Top half of a water purifier's channel block, closed by a lower half at z = 0. Sizes in mm; x from the middle, y from the front. 20,000 a year.

- Housings A, B, C: x −55, y 326/222/118; D, E: x 55, y 222/326. Seats z 50, D 28.
- Each has a centre spigot, one 24 behind (D, E: ahead), and screws at x ±33, 6 the same way, 6 lower.
- Valves (−43, 58), (57, 58), z 18: spigots ±12, screws ±27.5.
- Spigots: 12 x 10, step 15.6 x 2, O-ring 11.5 x 2.5.
- G1/4 fittings: feed (−35, 359), outlet (35, 359), drain (58, 359), z 24; pump (0, 131), switches (±18, 274), z 18.
- Flow (side in, centre out): feed–A–B–C–valve–pump; D–E–outlet. D's side–valve–drain. Switch at x −18 on the feed, at x 18 on D–E.
- Pump seat, bore 50, at (55, 118); check valve under D.
- Base screws (±88, 95/290).
- Leak board 22 x 36 on the base below, centred at (0, 172): the block stays open over it, with 4 to spare all round.
- Drinking water, 0.4 MPa (D–valve 0.7), 38 °C; test 1.2 MPa.

Closed channels can't be moulded in one piece, so each half carries half their depth and the two are hot-plate welded. PP welds well and suits drinking water.

The channels are 6 mm wide, with 3 mm of depth in this half. On each side stand a curb that stops the weld, a trap for the melt and a 2.5 mm weld rib. If water fills the traps, the test puts 1.2 x 11 / (2 x 2.5) = 2.6 MPa on the weld. An open gap of about 3 mm parts the drain's weld from the drinking water's.

Sockets rise to each seat. Their 16 mm glands squeeze the O-rings by 20%, and a 1.5 mm lead-in lets the rings enter uncut. Each spigot lifts with 241 N at test, so webs tie the centre sockets to the screw posts, and the valves' sockets to their screw bosses. The side ones have only the plate, and no sum shows that it holds them: a web must be added from each to its centre socket, 4 mm away, like the one between each valve's two sockets.

Sockets and hollow posts lie along the mould's pull. The G1/4 threads are tapped afterwards.

The part in FreeCAD (millimetres):

```python
"""Upper manifold."""

import FreeCAD as App
import Part
from FreeCAD import Vector
from math import atan2, degrees, hypot, radians, sin, sqrt, tan

WALL = 2.5
DRAFT = 0.6
SLOPE = sin(radians(DRAFT))
PILOT = 2.8
CLEAR = 3.8
BOSS_D = 7
POST_D = 14
LEAK_BOARD = (22, 36)
LEAK_Y = 172
ROW_X, ROW_Y, PITCH = 55, 118, 104
STAGES = [(-ROW_X, ROW_Y + 2 * PITCH), (-ROW_X, ROW_Y + PITCH), (-ROW_X, ROW_Y), (ROW_X, ROW_Y + PITCH), (ROW_X, ROW_Y + 2 * PITCH)]
FILTER_Z = 68
MEMBRANE_Z = 46
FLOORS = [FILTER_Z, FILTER_Z, FILTER_Z, MEMBRANE_Z, FILTER_Z]
SPIGOT_D = 12
OFFSET = 24
STEP_L = 2
POST_X, POST_Y, POST_DROP = 33, 6, 6  # off centre, so that a housing fits one way only
PLATE_T, WELD_Z, PLATE_W, PLATE_YS, ACCESS_D, WEB_T = 3, 18, 194, (45.5, 371), 10, 2.4
CHANNEL_W, CURB, TRAP, WELD_W = 6, 1, 1.5, 2.5  # on each side of a channel: a curb that stops the weld, a flash trap and the weld rib
MELT_H = 0.75  # each rib stands so far past the weld, for the hot plate to melt and the press to squeeze into the traps
SOCKET_D, GLAND_D, GLAND_DEEP, LOW_PORT_Z = 20, 16, 3.3, 36  # gland for an O-ring 11.5 x 2.5
GLAND_LEAD, GLAND_FLARE, GLAND_EDGE_R = 1.5, 0.5, 0.3  # lead-in at each gland's mouth, to ISO 3601-2
CHECK_LEAD, CHECK_FLARE = 0.9, 0.3  # lead-in under one gland, for the check valve's O-ring
PORT_D = 13.16
PORT_DRILL = 11.8
PORT_L = 8
ELBOW_H = 18
REAR_Z, REAR_Y, NEAR_X, FAR_X = 60, 359, 35, 58
FEED, OUTLET, DRAIN, SUCTION = (-NEAR_X, REAR_Y), (NEAR_X, REAR_Y), (FAR_X, REAR_Y), (0, 131)
LOW_SWITCH, HIGH_SWITCH = (-18, 274), (18, 274)
VALVE_Y = 58
VALVE_XS = (OFFSET / 2 - ROW_X, 57)
VALVE_EAR = 27.5
VALVE_WEB = (5, 3)
VALVE_PORTS = [(x + s * OFFSET / 2, VALVE_Y) for x in VALVE_XS for s in (-1, 1)]
VALVE_SCREWS = [(x + s * VALVE_EAR, VALVE_Y) for x in VALVE_XS for s in (-1, 1)]
SIDE_SPIGOTS = [(x, y + (OFFSET if x < 0 else -OFFSET)) for x, y in STAGES]
SOCKETS = list(zip(STAGES + SIDE_SPIGOTS, FLOORS * 2)) + [(at, LOW_PORT_Z) for at in VALVE_PORTS]
PORTS = [(at, REAR_Z - ELBOW_H) for at in (FEED, OUTLET, DRAIN)] + [(at, LOW_PORT_Z) for at in (SUCTION, LOW_SWITCH, HIGH_SWITCH)]
POSTS = [((x + s * POST_X, y + (POST_Y if x < 0 else -POST_Y)), z - POST_DROP) for (x, y), z in zip(STAGES, FLOORS) for s in (-1, 1)]
PLATE_SCREWS = [(x, y) for x in (-88, 88) for y in (95, 290)]
DRAIN_X = 74  # an open gap parts the drain's weld from the drinking water's
TEE = (ROW_X, HIGH_SWITCH[1])  # partway along a straight channel
CHANNELS = [
    [SIDE_SPIGOTS[0], FEED, (0, 345), (0, 292), LOW_SWITCH],  # feed
    [STAGES[0], SIDE_SPIGOTS[1]], [STAGES[1], SIDE_SPIGOTS[2]], [STAGES[2], VALVE_PORTS[0]],  # prefilters in series
    [VALVE_PORTS[1], (0, 89), SUCTION],  # inlet valve to pump
    [SIDE_SPIGOTS[3], (ROW_X, 76), VALVE_PORTS[2]], [VALVE_PORTS[3], (DRAIN_X, 76), (DRAIN_X, 345), DRAIN],  # concentrate
    [STAGES[3], SIDE_SPIGOTS[4]], [TEE, HIGH_SWITCH], [STAGES[4], (NEAR_X, 346), OUTLET],  # permeate
]
NOSE_D = 50
UP = Vector(0, 0, 1)


def turned(*profile):
    points = [Vector(x, 0, z) for x, z in profile]
    return Part.Face(Part.makePolygon(points + points[:1])).revolve(Vector(), UP, 360)


def rounded_slab(length, width, y, r):
    """A slab of the plate's thickness, centred on x = 0 and this y, with rounded corners."""
    slab = Part.makeBox(length, width, PLATE_T, Vector(-length / 2, y - width / 2, PLATE_T))
    uprights = [e for e in slab.Edges if abs(e.Vertexes[0].Z - e.Vertexes[1].Z) > PLATE_T / 2]
    return slab.makeFillet(r, uprights)


def web(length, width, h):
    """A drafted web on z = 0, with these sizes at its foot."""
    x, y, inset = length / 2, width / 2, h * tan(radians(DRAFT))
    wedge = Part.makeWedge(-x, 0, -y, -y + inset, -x + inset, x, h, y, y - inset, x - inset)
    return wedge.rotated(Vector(), Vector(1, 0, 0), 90)


def peg(d, h, bore=0):
    """A drafted peg or ring on z = 0, with these sizes at its tip."""
    lean = h * SLOPE
    return turned((max(bore / 2 - lean, 0), 0), (d / 2 + lean, 0), (d / 2, h), (bore / 2, h))


def boss(h):
    return peg(BOSS_D, h, PILOT)


def post_hollow(h):
    """The inside of a hollow post, with the screw's hole in its end."""
    r = POST_D / 2 - WALL
    return turned((0, 0), (r + h * SLOPE, 0), (r, h - WALL), (CLEAR / 2, h - WALL), (CLEAR / 2, h), (0, h))


def disc(d, z0, z1, lean=0):
    """A disc of this diameter at z = 0, its side leaning out by lean per mm of height."""
    return turned((0, z0), (d / 2 + lean * z0, z0), (d / 2 + lean * z1, z1), (0, z1))


def channels(width, z0, z1, lean=0):
    """Round-ended bars along the channels, this wide at z = 0, their sides leaning out by lean per mm of height."""
    low, high = width / 2 + lean * z0, width / 2 + lean * z1
    bars = []
    for run in CHANNELS:
        for (ax, ay), (bx, by) in zip(run, run[1:]):
            start, along = Vector(ax, ay, 0), Vector(bx - ax, by - ay, 0)
            across = Vector(ay - by, bx - ax, 0)
            across.normalize()
            corners = [start + across * u + UP * z for u, z in ((-low, z0), (low, z0), (high, z1), (-high, z1))]
            bars.append(Part.Face(Part.makePolygon(corners + corners[:1])).extrude(along))
    for run in CHANNELS:
        for at, near in zip(run, run[1:2] + run):
            if at != TEE:
                # the seam lies inside the bar, so each round end is one face
                angle = degrees(atan2(near[1] - at[1], near[0] - at[0]))
                bars.append(disc(width, z0, z1, lean).rotated(Vector(), UP, angle).translated(Vector(*at, 0)))
    return bars[0].multiFuse(bars[1:]).removeSplitter()


def socket(h, check_valve):
    """Takes a spigot; the greased O-ring goes in through a rounded lead-in."""
    r, gland, low = SPIGOT_D / 2 + 0.15, GLAND_D / 2, h - STEP_L - GLAND_DEEP
    mouth = [(gland + GLAND_FLARE, h), (gland, h - GLAND_LEAD)]
    throat = [(r + CHECK_FLARE, low), (r, low - CHECK_LEAD)] if check_valve else [(r, low)]
    lead_ins = mouth + throat if check_valve else mouth
    body = turned((r - low * SLOPE, 0), (SOCKET_D / 2 + h * SLOPE, 0), (SOCKET_D / 2, h), *mouth, (gland, low), *throat)
    circles = [e for e in body.Edges if len(e.Vertexes) == 1]
    corners = [min(circles, key=lambda e: hypot(e.Vertexes[0].X - x, e.Vertexes[0].Z - z)) for x, z in lead_ins]
    return body.makeFillet(GLAND_EDGE_R, corners)


def tapped_port(h):
    low = h - PORT_L - 1
    return turned((PORT_DRILL / 2 - low * SLOPE, 0), (SOCKET_D / 2 + h * SLOPE, 0), (SOCKET_D / 2, h), (PORT_D / 2, h), (PORT_D / 2, low), (PORT_DRILL / 2, low))


top, reach = 2 * PLATE_T, sqrt(POST_X**2 + POST_Y**2)

# the plate, with the melt stock on its ribs; the weld is z = 0, where curbs and screw pads meet
plate = rounded_slab(PLATE_W, PLATE_YS[1] - PLATE_YS[0], sum(PLATE_YS) / 2, 8)
leak_window = rounded_slab(LEAK_BOARD[0] + 8, LEAK_BOARD[1] + 8, LEAK_Y, 4)
plate = plate.cut(leak_window)

# weld ribs round each channel and under each post
inside = CHANNEL_W + 2 * (CURB + TRAP)
lean = tan(radians(DRAFT))
ribs = channels(inside + 2 * WELD_W, -MELT_H, PLATE_T, lean)
rings, accesses = [], []
for at, _ in POSTS:
    # the seam faces the drain's rib, where the two ribs merge
    ring = disc(ACCESS_D + 2 * WELD_W, -MELT_H, PLATE_T, lean).rotated(Vector(), UP, 180)
    rings.append(ring.translated(Vector(*at, 0)))
    accesses.append(disc(ACCESS_D, -MELT_H, PLATE_T, -lean).translated(Vector(*at, 0)))
ribs = ribs.multiFuse(rings).removeSplitter()
ribs = ribs.cut(accesses).cut(channels(inside, -MELT_H, PLATE_T, -lean))
plate = plate.fuse(ribs)

curbs = channels(CHANNEL_W + 2 * CURB, 0, PLATE_T).cut(channels(CHANNEL_W, 0, PLATE_T))
pads = [Part.makeCylinder(BOSS_D / 2 + 0.5, PLATE_T, Vector(*at, 0)) for at in PLATE_SCREWS]
pilots = [Part.makeCylinder(PILOT / 2, top, Vector(*at, 0)) for at in PLATE_SCREWS]
plate = plate.fuse(curbs).multiFuse(pads).cut(pilots)

bores = [Part.makeCylinder(CHANNEL_W / 2 - 0.1, top, Vector(*at, 0)) for at, _ in SOCKETS + PORTS]
plate = plate.cut(bores)

towers = []
for at, z in SOCKETS:
    towers.append(socket(z - WELD_Z - top, check_valve=at == STAGES[3]).translated(Vector(*at, top)))
for at, z in PORTS:
    towers.append(tapped_port(z - WELD_Z - top).translated(Vector(*at, top)))
for at, z in POSTS:
    towers.append(peg(POST_D, z - WELD_Z - top).translated(Vector(*at, top)))
plate = plate.multiFuse(towers)

webs = []
for k, (at, z) in enumerate(POSTS):  # webs carry the spigots' thrust from post to socket
    x, y = STAGES[k // 2]
    post_web = web(reach - POST_D, WEB_T, min(z - WELD_Z - top - 1, 24)).translated(Vector(reach / 2 + 2, 0, 0))
    angle = degrees(atan2(at[1] - y, at[0] - x))
    webs.append(post_web.rotated(Vector(), UP, angle).translated(Vector(x, y, top)))
plate = plate.multiFuse(webs)

hollows = [post_hollow(z - WELD_Z).translated(Vector(*at, 0)) for at, z in POSTS]
plate = plate.cut(hollows)

bosses = [boss(LOW_PORT_Z - WELD_Z - top).translated(Vector(*at, top)) for at in VALVE_SCREWS]
plate = plate.multiFuse(bosses)

# webs make one beam of each valve's bosses and sockets
web_pitch = (OFFSET + SOCKET_D + 2 * VALVE_EAR - BOSS_D) / 4
valve_webs = [
    web(*VALVE_WEB, LOW_PORT_Z - WELD_Z - top - 1).translated(Vector(x + k * web_pitch, VALVE_Y, top))
    for x in VALVE_XS
    for k in (-1, 0, 1)
]
plate = plate.multiFuse(valve_webs)

# locates the pump's seat
nose_at = Vector(ROW_X, ROW_Y, top)
nose_ring = Part.makeCylinder(NOSE_D / 2, PLATE_T, nose_at).cut(Part.makeCylinder(NOSE_D / 2 - WALL, PLATE_T, nose_at))
plate = plate.fuse(nose_ring)

result = plate.removeSplitter()
Part.show(result)
```
